- Covers a delivery robot's head and frames its touchscreen and camera. Heights are from the top plate; places are side / ahead (+) or behind (−) of the robot's centre, in mm.
- Panels below: outline 400 × 490, corners R75, upper edge at 4.
- Door below the front: edge at 18, stepping down to 4 between 182 and 191 from the middle.
- Screen: case 244 × 165 about 0/+47, its face at 51 with 2 mm foam; a raised surround of 225.4 × 139.4 round the glass stands up into the lid's window; ears at 44.5, screws at ±131/+99 and ±131/−5.
- Camera at 0/+207: lens cap 15 across; board at 24.6, screws at ±17.
- Plate: keyholes at ±126/+186, locked by sliding forward; M4 screws from below at ±160/−185, ±60/−220.
- Spilt drinks; a 135 N sideways push.
- 1,500 a year.

A glossy shell that hides its fixings calls for injection moulding in ABS, 3 mm thick. It opens downwards, with sides leaning in by 0.8 degrees for release.

- The rim lies 44 mm above the plate at mid depth and falls forward by 1.2 degrees. The screen's face stands higher than that, at 51 mm, so a band 19.5 mm higher arches over the middle and takes in the case. Only that part is tall.
- Round the window a level edge presses the foam from 2 to 1.3 mm, which keeps spilt drink out although the skin outside is curved.
- Six bosses reach down to the plate and take M4 inserts. The front two carry studs for the keyholes and the rear four take screws from below, so none shows on top.
- Shorter bosses hold the screen's ears and the camera board. The lens cap has its own seat. Holes of 9.5 and 9 mm would do for the screws, but would leave the screen's rear two and the camera's two solid for the last 5 and 8 mm, 6.3 and 5.3 mm across where they meet a 3 mm skin, with hollows in the gloss. So all six holes run on until about 2.5 mm of skin is left: some 15 mm deep in the screen's rear two, 9 mm in its front two, where the lid is lower, and 17 mm in the camera's. They narrow by 0.5 degrees a side for release.
- The front edge is cut back to follow the door's stepped outline with a 1 mm seam.

The model, in CadQuery:

```python
"""Lid. Heights count from the floor, with the top plate's upper face at TOP_Z; the front looks toward -y."""

import math
import cadquery as cq

WIDTH, DEPTH, CORNER = 400, 490, 75
SIDE = WIDTH / 2
WALL, SEAM = 3, 1
DOOR_EDGE = -177
TRAVEL = 280
LOWER_DOOR_Z = 274
UPPER_DOOR_Z, UPPER_DOOR_TOP = LOWER_DOOR_Z + TRAVEL, 927
SHELL_TOP, NOTCH_X = 913, (182, 191)
RIM_Z, RIM_TILT = 953, 1.2                          # the lid's rim, at mid depth
CROWN_RISE, CROWN_HALF, CROWN_X = 19.5, 238, 128
WINDOW = (226, 140)
WINDOW_Y = -47
LENS_D, LENS_Y = 15, -207
BOARD = 1.6
TOP_Z = 909
SCREEN, SCREEN_Z, SCREEN_EAR = (244, 165, 8), 960, 1.5
GASKET, GASKET_Z = (3, 2), SCREEN_Z + 1.3           # the lid's rim squeezes it by a third
LENS_SEAT, CAMERA_Z = 946, 932


def pair(x, y):
    """A place on the right and its twin on the left."""
    return [(-x, y), (x, y)]


def four(dx, dy, x=0, y=0):
    """The corners of a pattern of dx by dy about x, y."""
    return [(x + i * dx / 2, y + j * dy / 2) for j in (-1, 1) for i in (-1, 1)]


PILOT = {2.2: 1.7, 2.9: 2.3}
LID_STUDS, LID_SCREWS = pair(126, -186), pair(160, 185) + pair(60, 220)
SCREEN_SCREWS = four(262, 104, 0, WINDOW_Y)
CAMERA_SCREWS = pair(17, LENS_Y)


def tan(degrees):
    return math.tan(math.radians(degrees))


def plan(z, inset=0):
    """The robot's footprint, so far inside its skin."""
    sketch = cq.Sketch().rect(WIDTH - 2 * inset, DEPTH - 2 * inset).vertices().fillet(CORNER - inset)
    return cq.Workplane("XY", origin=(0, 0, z)).placeSketch(sketch)


def pins(z, points, d, long, taper):
    """Round posts up from z that widen by the taper."""
    pin = cq.Solid.makeCone(d / 2, d / 2 + long * tan(taper), long)
    return cq.Workplane(obj=cq.Compound.makeCompound([pin.moved(cq.Location((x, y, z))) for x, y in points]))


def notch(more):
    """The upper door's outline from the front, grown by so much: its upper corners step down."""
    right = [(NOTCH_X[0] + more / 2, UPPER_DOOR_TOP + more), (NOTCH_X[1] + more / 2, SHELL_TOP + more), (SIDE + 5, SHELL_TOP + more), (SIDE + 5, UPPER_DOOR_Z)]
    return cq.Workplane("XZ", origin=(0, DOOR_EDGE + more, 0)).polyline([(-x, z) for x, z in right[::-1]] + right).close()


RIM = cq.Plane(origin=(0, 0, RIM_Z), xDir=(1, 0, 0), normal=(0, -math.sin(math.radians(RIM_TILT)), math.cos(math.radians(RIM_TILT))))
LID_DRAFT = 0.8


def lid_body(inset):
    """The lid as a solid, so far inside its skin: a flat rim, and a band that arches over it from front to back between hollow flanks."""
    arch = (CROWN_HALF ** 2 + CROWN_RISE ** 2) / (2 * CROWN_RISE)
    axis_z = CROWN_RISE - arch
    top = CROWN_RISE - 1.06 * inset
    slope = math.atan2(8, 16)
    bend = (15 - inset) * math.tan(slope / 2)       # from the rounded corner to where its arc starts
    crown = (
        cq.Workplane("XZ")
        .moveTo(0, top)
        .lineTo(CROWN_X - bend, top)
        .tangentArcPoint((CROWN_X + bend * math.cos(slope), top - bend * math.sin(slope)), relative=False)
        .lineTo(CROWN_X + 16, top - 8)
        .tangentArcPoint((CROWN_X + 62, top - CROWN_RISE - 1), relative=False)
        .lineTo(CROWN_X + 62, -30)
        .lineTo(0, -30)
        .mirrorY()
        .revolve(20, (0, axis_z), (1, axis_z))
        .rotate((0, 0, axis_z), (1, 0, axis_z), -10)
    )
    above = cq.Workplane("XY", origin=(0, 0, -inset - 0.2)).box(2400, 2400, 50.2 + inset, centered=(True, True, False))
    arched = crown.intersect(above).val().moved(RIM.location)
    return (
        plan(SHELL_TOP + SEAM, inset)
        .extrude(60, taper=LID_DRAFT)
        .cut(cq.Workplane(RIM).workplane(offset=-inset).rect(1200, 1200).extrude(100))
        .faces(">Z")
        .edges()
        .fillet(4 - inset)
        .union(cq.Workplane(obj=arched))
    )


def window(z, more=0):
    sketch = cq.Sketch().rect(WINDOW[0] + 2 * more, WINDOW[1] + 2 * more).vertices().fillet(2 + more)
    return cq.Workplane("XY", origin=(0, WINDOW_Y, z)).placeSketch(sketch)


def make_lid():
    room = lid_body(WALL / 2).union(plan(TOP_Z - 5, 10).extrude(SHELL_TOP - TOP_Z + 10))
    core_room = lid_body(WALL - 0.5)
    lid = lid_body(0).cut(lid_body(WALL)).cut(notch(SEAM).extrude(80))
    # bosses for the top plate, the screen, the camera and its lens
    for z, points, d in (
        (TOP_Z, LID_STUDS + LID_SCREWS, 9),
        (SCREEN_Z - SCREEN[2] + SCREEN_EAR, SCREEN_SCREWS, 6),
        (CAMERA_Z + BOARD, CAMERA_SCREWS, 5),
        (LENS_SEAT, [(0, LENS_Y)], 20),
    ):
        lid = lid.union(pins(z, points, d, 70, 0.6).intersect(room))
    lid = lid.cut(cq.Workplane("XY", origin=(0, 0, TOP_Z)).pushPoints(LID_STUDS + LID_SCREWS).circle(5 / 2).extrude(10))
    lid = lid.cut(pins(TOP_Z + 10, LID_STUDS + LID_SCREWS, 5, 60, -0.6).intersect(core_room))
    # the small screws' holes run on to just under the skin, which would sink over solid bosses
    for z, points, d in (
        (SCREEN_Z - SCREEN[2] + SCREEN_EAR, SCREEN_SCREWS, PILOT[2.9]),
        (CAMERA_Z + BOARD, CAMERA_SCREWS, PILOT[2.2]),
    ):
        lid = lid.cut(pins(z, points, d, 25, -0.5).intersect(core_room))
    lid = lid.cut(pins(LENS_SEAT, [(0, LENS_Y)], LENS_D, 20, 0.6))
    lid = lid.union(window(GASKET_Z, GASKET[0] - 1).extrude(15, taper=-1).intersect(room))      # a level rim that presses on the screen's gasket
    return lid.cut(window(GASKET_Z).extrude(25, taper=-1))


result = make_lid()
```
